The arm of a camera head carries its leads in a channel that is open toward the camera. This part closes it and completes the arm's outline. Datum: pan axis, floor z = 0, y positive toward the camera.

1. The arm's outer shell is 80 mm wide and leans 20 degrees outward. It has M3 inserts at x = ±29: at z = 112 in a face at y = -68.7, and at z = 146 in a face at y = -81.1.
2. The metal beam's inner face runs from y = -56 at z = 100 to y = -71 at z = 140. Above z = 144 a plate has its face at y = -69.
3. Neighbouring covers end at z = 97 below and begin at z = 188 above. Above z = 168 the shell widens into a drum of 63.5 mm radius, centred at z = 232, whose underside needs closing too. Toward the rear (positive x) a box with its floor at z = 176.5 joins the drum; from x = 41 on, the shell and the upper cover close it.
4. The camera's cradle swings past at y = -57, above z = 145. Above z = 186 the heads of its clamping screws come as near as y = -64.
5. It comes off from the camera side for access to the leads. 150 a year, painted.

Leads and beam fill the arm nearly to its face, so the cover is a thin skin that follows them. Its inside stays about 1 mm off the beam and the plate. With a 2 mm wall the outer face leans with the arm, then sweeps upright at y = -66, which leaves 9 mm to the swinging cradle, but only 2 mm to its screw heads at the cover's top edge.

The same piece takes in the inboard strip of the drum's underside, so no separate filler is needed there. Both ends keep a seam of about 0.4 mm to the next cover, enough for printed and painted edges. A flat face at the drum only as wide as the arm, x = ±40, would leave a three-cornered hole, 2.8 mm wide and 2.5 mm high, at the top front corner, and a slit of 1.25 mm beside the upper cover at the rear. So the face runs on to the drum's wall in front (x = -43 at the top) and to x = 40.8 at the rear, which leaves a like seam there.

Four bosses reach back to the shell's inserts. Their bores are 6.5 mm wide and leave a 3 mm floor under each screw head, and all four screws are driven from the camera side. To take the cover off, undo the upper two with the camera level, then turn the lens straight down and undo the lower two: the cover must come 20 mm toward the camera, and the level cradle would stop it after 9 mm. Once turned down, the lens hangs in front of the upper two screws, so they can't be left till last.

PA12 powder printing makes the double-curved skin and deep bosses in one piece without tooling. The outside is filled and painted satin black.

The part in CadQuery (millimetres):

```python
"""Arm cover. Closes the cable channel toward the camera."""

from math import cos, radians, tan
import cadquery as cq

TILT_HEIGHT = 232
ARM_LEAN, ARM_WIDTH, ARM_FOOT = 20, 80, (-73, 66)
ARM_BEVEL, ARM_SIDE, ARM_NECK, ARM_SWEEP = 9, 23, -85, 40
DRUM_R, DRUM_INNER, DRUM_OUTER, DRUM_EDGE = 63.5, -66, -130, 0.8
BOX_REACH, BOX_HEIGHT, BOX_OUTER = 98, 111, -125
SEAM, SEAM_FOOT, SEAM_TOP = 0.4, 97, 188
COVER_BORE = 6.5
WALL = 2
BOSS_FLOOR = 2
ARM_SCREWS = [(side * 29, z) for z in (112, 146) for side in (1, -1)]
CLEAR = {2: 2.4, 3: 3.4, 4: 4.5, 6: 6.6}


def arm_y(z, depth=0):
    """The arm's outer face at height z, or a line that lies depth inboard of it."""
    return ARM_FOOT[0] + depth - (z - ARM_FOOT[1]) * tan(radians(ARM_LEAN))


def arm_z(y, depth=0):
    return ARM_FOOT[1] + (ARM_FOOT[0] + depth - y) / tan(radians(ARM_LEAN))


def side_view(points, bend, radius):
    """Face in the YZ plane through (y, z) points, rounded at the bend."""
    face = cq.Face.makeFromWires(cq.Wire.makePolygon([cq.Vector(0, y, z) for y, z in points], close=True))
    corner = min(face.Vertices(), key=lambda v: (v.Center() - cq.Vector(0, *bend)).Length)
    return face.fillet2D(radius, [corner])


def arm_profile(depth, upright, radius):
    """Side view of all that lies outboard of a line which leans with the arm and then sweeps upright."""
    low, high = SEAM_FOOT - 5, SEAM_TOP + 5
    bend = (upright, arm_z(upright, depth))
    points = [(arm_y(low, depth), low), bend, (upright, high), (2 * DRUM_OUTER, high), (2 * DRUM_OUTER, low)]
    return side_view(points, bend, radius)


def arm_body(wall):
    """The arm's inboard side over the height of the cover."""
    half, skin = ARM_WIDTH / 2 - wall, wall / cos(radians(ARM_LEAN))
    inner = arm_profile(ARM_SIDE + ARM_BEVEL - skin, DRUM_INNER - wall, ARM_SWEEP)
    arm = cq.Workplane(obj=cq.Solid.extrudeLinear(inner.translate(cq.Vector(-half, 0, 0)), cq.Vector(2 * half, 0, 0)))
    edge = arm_profile(ARM_SIDE - 1.5 * wall, ARM_NECK - 1.5 * wall, ARM_SWEEP + 1.5 * wall)
    for side in (1, -1):
        bevel = cq.Vector(-side * (ARM_BEVEL - 1), ARM_BEVEL, 0).normalized() * 130
        start = edge.translate(cq.Vector(side * ARM_WIDTH / 2, 0, 0))
        arm = arm.intersect(cq.Workplane(obj=cq.Solid.extrudeLinear(start, bevel)))
    return arm


def drum_body(wall):
    """Drum and box about the tilt axis."""
    inner = DRUM_INNER - wall
    drum = (
        cq.Workplane("XZ", origin=(0, inner, TILT_HEIGHT))
        .circle(DRUM_R - wall)
        .extrude(inner - DRUM_OUTER - wall)
    )
    if not wall:
        drum = drum.faces(">Y").edges().fillet(DRUM_EDGE)
    box = (
        cq.Workplane("XY")
        .box(BOX_REACH - wall, inner - BOX_OUTER - wall, BOX_HEIGHT - 2 * wall, centered=(False, False, True))
        .translate((0, BOX_OUTER + wall, TILT_HEIGHT))
    )
    return drum.union(box)


def cover_region(gap):
    """The share of the skin that belongs to the arm cover."""
    low, high = SEAM_FOOT + gap, SEAM_TOP - gap
    foot, neck = (arm_y(low, ARM_SIDE - 1) + gap, low), (ARM_NECK - 1 + gap, arm_z(ARM_NECK, ARM_SIDE))
    side = side_view([foot, (0, low), (0, high), (neck[0], high), neck], neck, ARM_SWEEP)
    start = side.translate(cq.Vector(ARM_WIDTH / 2 + 1 - gap, 0, 0))
    return cq.Workplane(obj=cq.Solid.extrudeLinear(start, cq.Vector(-2 * DRUM_R, 0, 0)))


ARM_JOINTS = [(x, arm_y(z, ARM_SIDE - 2), z) for x, z in ARM_SCREWS]

cover = (
    arm_body(0)
    .union(drum_body(0))
    .cut(arm_body(WALL))
    .cut(drum_body(WALL))
    .intersect(cover_region(SEAM / 2))
)

boss_room = arm_body(WALL / 2)
for joint in ARM_JOINTS:
    boss = cq.Workplane("ZX", origin=joint).circle(COVER_BORE / 2 + 1.5).extrude(ARM_SIDE)
    cover = cover.union(boss.intersect(boss_room))

for x, y, z in ARM_JOINTS:
    cover = cover.copyWorkplane(cq.Workplane("ZX", origin=(x, y + 20, z))).cboreHole(
        CLEAR[3], COVER_BORE, 20 - BOSS_FLOOR - 1, 20
    )

result = cover
```
